- Closes the underside of a small inspection rover's body and carries its battery and circuit board.
- Datum: centre of the top face; x across, y towards the rear.
- The body frame above supports it outside an opening of 174 × 198 mm. M3 threads are at (0, ±106), (±93.5, 0), (±93.5, ±60) and (±93.5, ±106).
- A soft gasket, 202 × 224 mm outside, lies between them and must be covered.
- The battery's holder needs M3 fixings at x = ±72.7, y = −40 and −18.
- The board needs six M3 supports at x = 0 and ±60, y = 6 and 62, with its underside 5.7 mm above the datum.
- The tyres' inner faces are at x = ±108.5.
- Load: 74 N when the loaded rover grounds on its belly. Mud and splashes must stay out.
- 300 a year.

A flat plate does the whole job, so I laser-cut it from 5052-H32 sheet and anodise it; no die is needed for 300 a year.

At 2.28 mm thick, it bends about 0.4 mm under 74 N in the middle: 0.0132 × 74 × 174² / 77,600, with the plate stiffness in N mm. The outline of 206 × 228 mm covers the gasket by 2 mm all round and stays 5.5 mm clear of the tyres. Its corners have a 4 mm radius.

Twelve 3.4 mm holes take the frame's screws. Six 4.2 mm holes take clinched standoffs with closed ends, and four 3 mm holes take clinched studs. These sit flush below and leave no open thread for water.

The part in OpenSCAD (millimetres):

```openscad
// Floor. z = 0 is its underside; the brief's datum, the top face, is at z = 2.28.

$fn = 96;
eps = 0.01;

WALL = 1.9;
PLATE_W = 206;
PLATE_L = 228;
PLATE_T = 2.28;
PLATE_R = 4;
SCREW_X = 93.5;
END_SCREW_Y = 106;
FLOOR_SCREW_Y = 60;                             // from the middle screw of each side to the next
M3_HOLE = 3.4;
CLINCH_M3 = 4.2;
STUD_HOLE = 3;
CORNER_SCREWS = [for (side = [-1, 1], end = [-1, 1]) [side * SCREW_X, end * END_SCREW_Y]];
FLOOR_SCREWS = [
    [0, -END_SCREW_Y],
    [0, END_SCREW_Y],
    for (x = [-SCREW_X, SCREW_X], y = [-FLOOR_SCREW_Y, 0, FLOOR_SCREW_Y]) [x, y]
];
PACK_L = 116;
PACK_Y = -29;
PAD_SET = 2.8;
STRAP_X = PACK_L / 2 + PAD_SET + WALL;
STRAP_STUDS = [for (side = [-1, 1], y = [-11, 11]) [side * (STRAP_X + 10), y]];
BOARD_Y = 34;
BOARD_SCREWS = [for (x = [-60, 0, 60], y = [-28, 28]) [x, y]];

module holes(points, d) {
    for (p = points)
        translate([p[0], p[1], -eps])
            cylinder(d = d, h = PLATE_T + 2 * eps);
}

module floor_plate() {
    difference() {
        linear_extrude(PLATE_T)
            offset(r = PLATE_R)
                square([PLATE_W - 2 * PLATE_R, PLATE_L - 2 * PLATE_R], center = true);
        holes(concat(FLOOR_SCREWS, CORNER_SCREWS), M3_HOLE);
        translate([0, BOARD_Y, 0])              // clinch standoffs
            holes(BOARD_SCREWS, CLINCH_M3);
        translate([0, PACK_Y, 0])               // clinch studs
            holes(STRAP_STUDS, STUD_HOLE);
    }
}

floor_plate();
```
